A robot's head turns on two sealed 6905 ball bearings (25 × 42 × 9 mm) in one straight 42 mm bore of an aluminium housing. Something has to keep their outer rings apart. The facing sides of the rings are 54 mm apart. The lower outer ring sits on a lip in the housing, bored 38 mm, and a cover holds the upper one down.

The part must touch outer rings only: the inner rings, 30 mm across, and the 25 mm shaft turn inside it. It passes on the head's weight and a hand pressing on top, 125 N together. It drops in by hand from above, between the two bearings. Dry, indoors, 150 a year.

This is a plain sleeve whose length does the work, so I turn it from aluminium tube, part it off and face the second end. Length and parallel ends then come from simple cuts. 6061-T6 matches the housing: both grow alike as the neck warms, and the stack stays as tight as it was set. A steel sleeve would differ by about 0.01 mm over 20 K.

The outside is 41.8 mm, which leaves 0.1 mm all round in the bore, so it drops in by hand and the bearings alone locate the shaft. The 38 mm bore equals the housing's lip, so both sides of the lower bearing are supported on the same width of outer ring. It clears the 30 mm inner rings by 4 mm.

The wall is 1.9 mm and the end face 238 mm². At 125 N that is 0.5 MPa, so nothing calls for a thicker section.

The part in CadQuery (millimetres):

```python
"""Bearing spacer."""

import cadquery as cq

PLATE = 4  # thickness of the plate that the bearing housing stands on
TOP_Z = 1106
FRAME_TOP = TOP_Z + PLATE
BEARING = (25, 42, 9)  # 6905
NECK_TOP = 1184
NECK_LIP_D = 38
LOW_BEARING_Z, HIGH_BEARING_Z = FRAME_TOP + 2, NECK_TOP - BEARING[2]
SLEEVE_D, SLEEVE_L = BEARING[1] - 0.2, HIGH_BEARING_Z - LOW_BEARING_Z - BEARING[2]
outer = SLEEVE_D
inner = NECK_LIP_D
height = SLEEVE_L

result = cq.Workplane("XY").circle(outer / 2).circle(inner / 2).extrude(height)
```
